- Joins a high chair's rear frame to the right front hub, and locks open or folded through 45°.
- Datum: pivot axis and joint face. X forward, Y up the rear leg, Z into the chair; angles run from X to Y.
- Front hub: 47 mm radius, 8 mm rivet; washer seat at Z 15. Its hollow, 17 deep, has free sectors 98° wide between radial stops, starting at 132° and 312° when open.
- Rear tube: 25 × 45 mm, wall 1.5, inside corners 6.5; centre X −24, Z −3, end Y −115. A 4.8 mm blind rivet enters its chair-side wall at Y −145.
- Fold button: 22 mm, pressed from outside, 62 from the pivot at 248°; stroke 5. Its toe, 14 wide, reaches 30 toward the pivot. Its spring stands at Z 12.
- Spreading moment 31 N·m, about 100 in drops.
- No reachable gaps of 7 to 12 mm.
- 40,000 a year.

The hub must hold 31 N·m without loading the button. Two hollow tubes, 24.6 mm across and 27 mm from the pivot, reach into the front hub's free sectors. They touch its stops at 24 mm radius, so each takes 31 / (2 × 0.024) = 650 N. Ribs carry that force to the rim.

PA6-GF30 suits the stress. Everything is drawn along the pivot axis, so a two-part mould forms disc, tubes, neck and spigot; the rivet hole lies along the same axis.

The neck is cored from the chair's inside and keeps a closed outer face. The button's well opens outward and ends in a 3 mm floor for the spring. A cross rib stands 85 mm from the pivot, far enough from the well to trap no finger. Inside the disc, a tie rib carries on the neck's inner wall, which the spreading load pulls.

The spigot is 65 mm long and 41.8 mm deep in the tube's 42 mm bore. Drop loads still need a test.

CAD program (CadQuery, mm):

```python
"""Right rear hub."""

from math import radians, tan
import cadquery as cq

DRAFT, WALL, RIB, PLAY = 0.6, 3, 2, 0.2
BLIND_HOLE = 5
BUTTON_D = 22
HUB_X, HUB_R, HUB_HALF, HUB_WEB, HUB_DISH = 249, 47, 21, 17.5, 15
LEG_OFFSET, NECK, SPIGOT = 24, 115, 65  # the legs pass beside the pivot and sit on spigots
HUB_STOP_R = 27
HUB_STOP_AT = 338
HUB_TUBE_D = 24.6
NECK_HIGH = 15
NECK_WALL = 4
NECK_RIB = 85  # the neck's cross rib, so far from the fold button's well that no finger is trapped
REAR_TIE = 48
REAR_TIE_AT = 14.5
FOLD_BUTTON_R, FOLD_BUTTON_AT, FOLD_SEAT, FOLD_LUG = 62, 248, 12, (19, 30, 14)  # in the rear hub's neck; its lug: from, to, wide
REAR_X = 252
REAR_WIDTH = 25
REAR_DEPTH = 45
REAR_CORNER = 8
REAR_WALL = 1.5
REAR_RIVET = 30


def drafted(x0, x1, y0, y1, z, amount, angle=DRAFT):
    """A rectangular block from level z along Z with draft: it narrows away from z."""
    way = 1 if amount > 0 else -1
    high, wide, deep = abs(amount), x1 - x0, y1 - y0
    inset = high * tan(radians(angle))
    plane = cq.Plane(origin=((x0 + x1) / 2, (y0 + y1) / 2, z), xDir=(1, 0, 0), normal=(0, -way, 0))
    return cq.Workplane(plane).wedge(
        wide, high, deep, inset, inset, wide - inset, deep - inset, centered=(True, False, True)
    )


def drafted_round(r, z, amount, angle=DRAFT, x=0):
    """A round block from level z along Z with draft: it narrows away from z."""
    high = abs(amount)
    way = cq.Vector(0, 0, 1 if amount > 0 else -1)
    return cq.Workplane(
        obj=cq.Solid.makeCone(r, r - high * tan(radians(angle)), high, cq.Vector(x, 0, z), way)
    )


def turned(body, angle):
    """Turns a body about the pivot."""
    return body.rotate((0, 0, 0), (0, 0, 1), angle)


def keyhole(toe, more, z, amount, angle=DRAFT):
    """A thumb button and the toe beside it, drafted along its stroke."""
    button = drafted_round(BUTTON_D / 2 + more, z, amount, angle, x=FOLD_BUTTON_R)
    half = toe[2] / 2 + more
    lug = drafted(FOLD_BUTTON_R - toe[1] - more, FOLD_BUTTON_R, -half, half, z, amount, angle)
    return turned(button.union(lug), FOLD_BUTTON_AT)


def clear_of_discs(body):
    """Trims a body to the disc's rim and leaves room for the other disc."""
    return (
        body
        .cut(cq.Workplane("XY").circle(HUB_R - WALL / 2).extrude(HUB_HALF, both=True))
        .cut(drafted_round(HUB_R + 0.5, PLAY, -HUB_HALF - 1, -DRAFT))  # room for the other disc
    )


def hub_disc():
    return (
        cq.Workplane("XZ")
        .polyline([
            (HUB_R, PLAY), (HUB_R - 0.3, HUB_HALF), (12, HUB_HALF), (9.5, HUB_DISH), (4.1, HUB_DISH), (4.25, PLAY),
            (7.2, PLAY), (7.4, HUB_DISH - WALL), (11.5, HUB_DISH - WALL), (14, HUB_WEB),
            (HUB_R - WALL - 0.3, HUB_WEB), (HUB_R - WALL, PLAY),
        ])
        .close()
        .revolve(360, (0, 0, 0), (0, 1, 0))
        .edges("%CIRCLE").filter(lambda e: abs(e.radius() - (HUB_R - 0.3)) < 0.01)
        .fillet(9)
        .edges("%CIRCLE").filter(lambda e: abs(e.radius() - (HUB_R - WALL - 0.3)) < 0.01)
        .fillet(6)
    )


def hub_neck(depth, low, high, corner):
    """The arm from the disc to the leg, cored from the chair's inside."""
    x0, x1 = -LEG_OFFSET - depth / 2, -LEG_OFFSET + depth / 2
    neck = (
        drafted(x0, x1, -NECK, -20, PLAY, low - PLAY)
        .union(drafted(x0, x1, -NECK, -20, PLAY, high - PLAY))
        .edges("|Y and <Z").fillet(corner)
    )
    for y0, y1 in ((WALL - NECK, -NECK_RIB - RIB), (-NECK_RIB, -20 - WALL)):
        pocket = drafted(x0 + NECK_WALL, x1 - NECK_WALL, y0, y1, high, low - high + WALL)
        neck = neck.cut(pocket.edges("|Y and <Z").fillet(max(corner - WALL, 1)))
    return clear_of_discs(neck)


def hub_spigot(depth, web, mouth, corner, rivet):
    """The ribbed plug in the leg's end, riveted through its web."""
    x0, x1 = -LEG_OFFSET - depth / 2, -LEG_OFFSET + depth / 2
    spigot = (
        drafted(x0, x1, -NECK - SPIGOT, 1 - NECK, PLAY, web - PLAY)
        .union(drafted(x0, x1, -NECK - SPIGOT, 1 - NECK, PLAY, mouth - PLAY))
        .edges("|Y and >Z").fillet(corner)
    )
    for y0, y1 in ((WALL - SPIGOT, -43), (-41, -1)):
        pocket = drafted(x0 + WALL, x1 - WALL, y0 - NECK, y1 - NECK, mouth, web - mouth - 3.2)
        spigot = spigot.cut(pocket.edges("|Y and >Z").fillet(max(corner - WALL, 1)))
    hole = (
        cq.Workplane("XY", origin=(-LEG_OFFSET, -NECK - rivet, 0))
        .circle(BLIND_HOLE / 2)
        .extrude(HUB_HALF, both=True)
    )
    return spigot.cut(hole)


leg = HUB_X - REAR_X  # its Z points into the chair
inside, face = REAR_WIDTH / 2 - REAR_WALL - 0.1, leg - REAR_WIDTH / 2
stops = (HUB_STOP_AT, HUB_STOP_AT + 180)

hub = (
    hub_disc()
    .union(hub_neck(REAR_DEPTH, face, NECK_HIGH, REAR_CORNER))
    .union(hub_spigot(REAR_DEPTH - 2 * REAR_WALL - PLAY, leg + inside, leg - inside + 4.5, REAR_CORNER - REAR_WALL, REAR_RIVET))
)

# ribs from the tubes to the rim, and the walls round the button's toe
rib_top = HUB_WEB + 0.3
rib_deep = PLAY - rib_top
ribs = keyhole(FOLD_LUG, WALL + 0.5, rib_top, rib_deep)
for at in stops:
    across = drafted(HUB_STOP_R - WALL / 2, HUB_STOP_R + WALL / 2, -HUB_R, HUB_R, rib_top, rib_deep)
    outward = drafted(HUB_STOP_R, HUB_STOP_R + HUB_R, -WALL / 2, WALL / 2, rib_top, rib_deep)
    ribs = ribs.union(turned(across.union(outward), at))
# ties the neck's inner wall to the disc's web
tie = drafted(FOLD_BUTTON_R - REAR_TIE, FOLD_BUTTON_R, REAR_TIE_AT - WALL / 2, REAR_TIE_AT + WALL / 2, rib_top, rib_deep)
spoke = drafted(12, 12 + FOLD_BUTTON_R - FOLD_LUG[1] - 14, -WALL / 2, WALL / 2, rib_top, rib_deep)
ribs = (
    ribs
    .union(turned(tie, FOLD_BUTTON_AT))
    .union(turned(spoke, FOLD_BUTTON_AT))
    .intersect(drafted_round(HUB_R - WALL + 0.4, rib_top, rib_deep))
)
hub = hub.union(ribs)

# two stop tubes
for at in stops:
    hub = hub.union(turned(drafted_round(HUB_TUBE_D / 2, HUB_WEB + 1, -HUB_WEB - 15, x=HUB_STOP_R), at))
for at in stops:
    hub = hub.cut(turned(drafted_round((HUB_TUBE_D - 5.5) / 2, -14, HUB_WEB + 14, x=HUB_STOP_R), at))

# the button's well in the neck
hub = hub.union(clear_of_discs(keyhole(FOLD_LUG, WALL + 0.5, face + WALL, NECK_HIGH - face - WALL)))
hub = hub.cut(keyhole(FOLD_LUG, 0.1, FOLD_SEAT, face - FOLD_SEAT, -DRAFT))
hub = hub.cut(
    keyhole(FOLD_LUG, 0, FOLD_SEAT, HUB_WEB - FOLD_SEAT)
    .intersect(drafted_round(HUB_R - WALL - 0.5, FOLD_SEAT, HUB_WEB - FOLD_SEAT))
)

result = hub
```
